- Round cover over a hydraulic cylinder and its two gas bottles, which swing together behind a robot's shoulder.
- Datum: the swing axis, square to the drum's own axis.
- Everything inside stays within 144 mm of the drum's axis.
- Two fixed 40 mm pins enter from opposite sides on the swing axis; the cover swings round them.
- The ears that hold the pins stand 162 mm from the drum's axis on each side.
- Round end caps, 296.4 mm outside, close both ends. Their rims reach to 148 mm behind the swing axis and 373 mm in front.
- It carries no load but must keep sawdust out and catch oil spray if a safety disc bursts.
- 1,000 a year.

Between the 144 mm contents and the ears at 162 mm there are 18 mm for wall and clearance. A shell of 150 mm outside radius in 1.5 mm sheet leaves 4.5 mm inside and 12 mm outside.

With no load to carry, 5052 aluminium is enough and weighs about 2.1 kg. The blank is laser-cut flat with all its holes, rolled, welded along one seam and painted. That needs no tool of its own.

The shell is 561 mm long and overlaps each cap's rim by 20 mm, with 0.3 mm of play all round so that it slides over them. Four 4.5 mm holes near each end take sheet-metal screws into the rims. The two pin holes are 42 mm wide, which gives the fixed pins 1 mm all round as the drum swings.

The model, in FreeCAD:

```python
"""Drum shell."""

import math
import FreeCAD as App
import Part
from FreeCAD import Vector


def polar(radius, angle):
    return radius * math.cos(math.radians(angle)), radius * math.sin(math.radians(angle))


HEAD_BLOCK = (214, 100, 60)
HEAD_Z = 365
DRUM_R = 150
DRUM_T = 1.5
DRUM_Z = (-200, HEAD_Z + HEAD_BLOCK[2])
CAP_DEPTH = 52
CAP_LAP = 20
DRUM_SCREW_ANGLES = (45, 135, 225, 315)
SHELL_Z = (DRUM_Z[0] + CAP_DEPTH - CAP_LAP, DRUM_Z[1] - CAP_DEPTH + CAP_LAP)
SHELL_HOLES = [(90, 0, 42), (270, 0, 42), *[(a, z, 4.5) for a in DRUM_SCREW_ANGLES for z in (SHELL_Z[0] + CAP_LAP / 2, SHELL_Z[1] - CAP_LAP / 2)]]  # angle, z, diameter


def tube(d, bore, z0, z1):
    outer = Part.makeCylinder(d / 2, z1 - z0, Vector(0, 0, z0))
    inner = Part.makeCylinder(bore / 2, z1 - z0, Vector(0, 0, z0))
    return outer.cut(inner)


shell = tube(2 * DRUM_R, 2 * (DRUM_R - DRUM_T), *SHELL_Z)
for a, z, d in SHELL_HOLES:
    shell = shell.cut(Part.makeCylinder(d / 2, 14, Vector(*polar(DRUM_R - 12, a), z), Vector(*polar(1, a), 0)))

result = shell
Part.show(result)
```
